Two halves of an outdoor robot base rock on a fixed-size 19 mm ground steel shaft, 18° each way and slowly. This piece is the outer bearing of one half.

It goes into a square tube from outside. The tube is aluminium, 63.5 mm over its faces with 3.2 mm walls, and has a 25.4 mm H7 hole in the outer wall and a 25 mm H7 hole in the inner, bored in line. Both holes are chamfered 0.5 mm at the tube's outside faces. The shaft runs right through. A plastic thrust washer, 33 mm outside, rubs against the bearing's outer end. Radial load reaches 1.2 kN when the loaded machine hits a bump, and it acts near the outer wall. Nobody will grease it often, and puddles splash it. Quantity: 80 a year.

Slow rocking under load with little grease suits phosphor bronze, turned from bar. One long bush through both walls holds itself square, where a short one would rely on 3.2 mm of wall.

It is stepped like its holes: 25.46 mm over the first 6 mm and 25.06 mm beyond. The nose passes the outer hole freely, and both seats press only over the last few millimetres. A flange of 30 by 1.5 mm stops it and gives the washer a bronze face. Where splashes wet the joint, bronze makes the aluminium beside it corrode, so both seats and the flange's underside must be coated with jointing compound before pressing.

The bore is 19.1 mm and closes by about 0.03 mm when pressed, so some 0.07 mm of running clearance stays. Only the outer 21 mm bears on the shaft: 1,200/(19 × 21) = 3 MPa, which is low for bronze. Beyond that the bore opens to 20 mm, and the space holds grease for a long time.

The part in build123d (millimetres):

```python
"""Rail bush. Pressed through both walls of the rail; its outer end bears on the shaft, and the rest holds grease."""

from build123d import *

EDGE, ROOT = 0.5, 0.5  # lead-in chamfer; radius at turned shoulders
RAIL = 63.5
BUSH_BORE, BUSH_D, PRESS = 19.1, 25.4, 0.06  # pressing closes the bore by 0.03
BUSH_FLANGE_D, BUSH_FLANGE = 30, 1.5
BUSH_NOSE_D, BUSH_LAND, BUSH_RELIEF_D = 25, 20, 20


def outline(points, plane=Plane.XZ):
    """A sketch through (u, v) corners; a third number rounds that corner."""
    with BuildSketch(plane) as sketch:
        with BuildLine():
            Polyline(*[p[:2] for p in points], close=True)
        make_face()
        for u, v, radius in (p for p in points if len(p) == 3):
            fillet(sketch.vertices().sort_by_distance((u, v, 0))[0], radius)
    return sketch.sketch


BUSH_R, NOSE_R = (BUSH_D + PRESS) / 2, (BUSH_NOSE_D + PRESS) / 2
BUSH_HEAD = [(BUSH_FLANGE_D / 2, 0), (BUSH_FLANGE_D / 2, -BUSH_FLANGE)]
RAIL_BUSH_OUT = [(NOSE_R - EDGE, RAIL), (NOSE_R, RAIL - 3 * EDGE), (NOSE_R, 7), (BUSH_R, 6), (BUSH_R, 0, ROOT), *BUSH_HEAD]
RAIL_BUSH_IN = [(BUSH_RELIEF_D / 2 + EDGE, RAIL), (BUSH_RELIEF_D / 2, RAIL - EDGE), (BUSH_RELIEF_D / 2, BUSH_LAND + 1), (BUSH_BORE / 2, BUSH_LAND)]
BUSH_MOUTH = [(BUSH_BORE / 2 + EDGE, -BUSH_FLANGE), (BUSH_BORE / 2, EDGE - BUSH_FLANGE)]

with BuildPart() as bush:
    revolve(outline(RAIL_BUSH_OUT + BUSH_MOUTH + RAIL_BUSH_IN[::-1]), Axis.Z)

result = bush.part
```
